Three sliding doors of 3 mm glass close the chamber of our balance, two at the sides and one on top. Each needs a grip outside that fingers can push rearward, also in gloves. A door starts at about 1.4 N, and users may have to push with up to 3 N.

Take the glass's outer face and the axis of the fixing screw as datum. An M3 screw comes through the glass from inside and ends 7.5 mm off the outer face. Between glass and grip sits an ABS backing piece. Its face toward you is 44 x 7 mm, centred on the screw, and 2.5 mm off the glass; the two are joined for good.

The balance may be 240 mm wide over everything, and the side doors' outer faces are 192.6 mm apart. On the top door, a fixed bar 3 mm high begins 13 mm ahead of the axis. The grips are wiped with 70% ethanol. One design should serve all doors, 9,000 pieces a year.

The grip is a bar that stands across the door's travel, so a finger pushes on its broad side. It is moulded in ABS, which glues well to the ABS backing piece.

Its foot matches that piece, 44 x 7 mm. The crown is slightly arched and reaches 12.5 mm from the glass. Over both side doors that makes 192.6 + 2 x 12.5 = 217.6 mm, well inside 240 mm. On the top door the grip stands 9.5 mm higher than the fixed bar, so a finger can reach it over the bar.

A solid block 7 mm thick would sink as it cools. Two pockets, 15 x 3.4 mm, are therefore cored from the foot and leave side walls of 1.8 mm. The backing piece hides them. The mould parts at this open face, and the sides taper by 2°.

Between the pockets is a hole of 3.9 mm for an M3 heat-set insert, since a metal thread bears refitting better than ABS. The hole is 7 mm deep, so the screw's end does not touch bottom.

The model, in FreeCAD:

```python
"""Handle. The glass lies on z = 0."""

from math import radians, tan

import FreeCAD as App
import Part
from FreeCAD import Vector

SIDES = (-1, 1)
UP = Vector(0, 0, 1)
HANDLE_L = 44
HANDLE_H = 11.5
HANDLE_T = 7
NECK = 1
BACK_T = 1.5


def outline(x0, x1, y0, y1, z, r):
    """A rectangle at height z, with corners of radius r."""
    if r == 0:
        return Part.makePolygon([Vector(x, y, z) for x, y in ((x0, y0), (x1, y0), (x1, y1), (x0, y1), (x0, y0))])
    centres = ((x1 - r, y1 - r), (x0 + r, y1 - r), (x0 + r, y0 + r), (x1 - r, y0 + r))
    arcs = [Part.makeCircle(r, Vector(x, y, z), UP, 90 * i, 90 * i + 90) for i, (x, y) in enumerate(centres)]
    edges = []
    for arc, following in zip(arcs, arcs[1:] + arcs[:1]):
        start = arc.valueAt(arc.LastParameter)
        stop = following.valueAt(following.FirstParameter)
        edges += [arc, Part.makeLine(start, stop)]
    return Part.Wire(edges)


def prism(width, y0, y1, z0, z1, draft, r=0):
    """A block that narrows from z0 to z1; r: the radius of its corners at z0."""
    inset = (z1 - z0) * tan(radians(draft))
    x = width / 2
    base = outline(-x, x, y0, y1, z0, r)
    tip = outline(inset - x, x - inset, y0 + inset, y1 - inset, z1, r - inset if r else 0)
    return Part.makeLoft([base, tip], True, True)


HANDLE_FOOT = NECK + BACK_T

end, top = HANDLE_L / 2, NECK + HANDLE_H
left = Vector(1.5 - end, -HANDLE_T, top - 2)
right = Vector(end - 1.5, -HANDLE_T, top - 2)
sides = Part.makePolygon([left, Vector(-end, -HANDLE_T, HANDLE_FOOT), Vector(end, -HANDLE_T, HANDLE_FOOT), right])
arch = Part.Arc(right, Vector(0, -HANDLE_T, top), left).toShape()
part = Part.Face(Part.Wire(sides.Edges + [arch])).extrude(Vector(0, 2 * HANDLE_T, 0))
shoulders = [e for e in part.Edges if abs(e.CenterOfMass.z - (top - 2)) < 0.01]
part = part.makeFillet(2, shoulders)

part = part.common(prism(2 * HANDLE_L, -HANDLE_T / 2, HANDLE_T / 2, HANDLE_FOOT, top + 1, 2))
pocket = prism(15, -1.7, 1.7, HANDLE_FOOT, top - 3.3, 1, 1)
for s in SIDES:
    part = part.cut(pocket.translated(Vector(s * 11.25, 0, 0)))
# for an M3 heat-set insert
part = part.cut(Part.makeCone(3.9 / 2 + 7 * tan(radians(0.5)), 3.9 / 2, 7, Vector(0, 0, HANDLE_FOOT)))

result = part
Part.show(result)
```
